Please seal the joint between a motor's steel can and an aluminium gearbox flange.

Both faces have the same outline: a 77 mm square with two opposite corners rounded to 7.5 mm and the other two to 38 mm. A round spigot of 68.36 mm passes through the middle. The can's face rounds into its bore with a 5 mm radius, so it is flat only beyond 39 mm from the centre. Two M4 screws, at (31, 31) and (−31, −31) mm from the centre, sit in the tighter corners and are all that clamps the joint. Closed, it should measure 0.5 mm.

Inside are traces of gear grease; outside, disinfectant and splashes, with no standing pressure. The spigot does the centring. Plan for 3,000 a year.

With two screws and a thin steel flange, clamping is weak between the corners. The seal must be soft and thin rather than stiff. I use NBR sheet, which stands the grease, 0.6 mm thick. Closing to 0.5 mm squeezes it by 17%.

The outline follows the flange to its edge, because there is little width to spare. The bore is 68.96 mm, 0.3 mm clear of the spigot all round, so the rubber isn't caught when the can slides on. That leaves 4 mm of rubber at the narrowest places, the middles of the four sides, but not 4 mm of seal. The can's face curves away there: 38 mm from the centre it has already dropped by 0.1 mm, which is all the squeeze there is. At most the outer 0.5 mm is pressed, too little to rely on against splashes, and the flange has no room for a wider gasket. So the joint also gets a 2.5 mm bead of polyurethane sealant, laid on clean metal round the spigot's root, on top of the gasket, just before the can goes on. The can's rounded mouth presses it against the spigot. The bead's section is 4.9 mm² and the room there about 4.3 mm², so it fills up all round, and the little that comes out at the sides is wiped off. Silicone won't do, as its vapour wears a motor's brushes. Taking the can off tears the bead, so the joint then needs a new gasket and a fresh bead.

Two 4.5 mm holes let the screws through and hold the gasket in place during assembly. The part is flat with no fine detail, so a steel-rule die cuts it in one stroke and a moulding tool isn't needed.

CAD program (FreeCAD, mm):

```python
"""Can gasket."""

import FreeCAD as App
import Part
from FreeCAD import Vector

CLEAR = {3: 3.4, 4: 4.5, 5: 5.5, 6: 6.6, 8: 9}  # clearance holes
FLANGE_R = 38.5
FLANGE_SCREW = 31
SPIGOT_R = 34.18
GASKET_SHEET = 0.6

CAN_SCREWS = [(FLANGE_SCREW, FLANGE_SCREW), (-FLANGE_SCREW, -FLANGE_SCREW)]


def motor_flange(thickness):
    flange = Part.makeBox(2 * FLANGE_R, 2 * FLANGE_R, thickness, Vector(-FLANGE_R, -FLANGE_R, 0))
    # the corners at the screws (x == y), then the other two
    for side, radius in ((1, FLANGE_R - FLANGE_SCREW), (-1, FLANGE_R - 0.5)):
        corners = [
            e for e in flange.Edges
            if e.BoundBox.ZLength > thickness / 2 and side * e.CenterOfMass.x * e.CenterOfMass.y > 0
        ]
        flange = flange.makeFillet(radius, corners)
    return flange


gasket = motor_flange(GASKET_SHEET)
# the can hardly presses the rubber round here: a bead of polyurethane sealant on top seals can to spigot
gasket = gasket.cut(Part.makeCylinder(SPIGOT_R + 0.3, GASKET_SHEET + 2, Vector(0, 0, -1)))
for x, y in CAN_SCREWS:
    gasket = gasket.cut(Part.makeCylinder(CLEAR[4] / 2, GASKET_SHEET + 2, Vector(x, y, -1)))

result = gasket
Part.show(result)
```
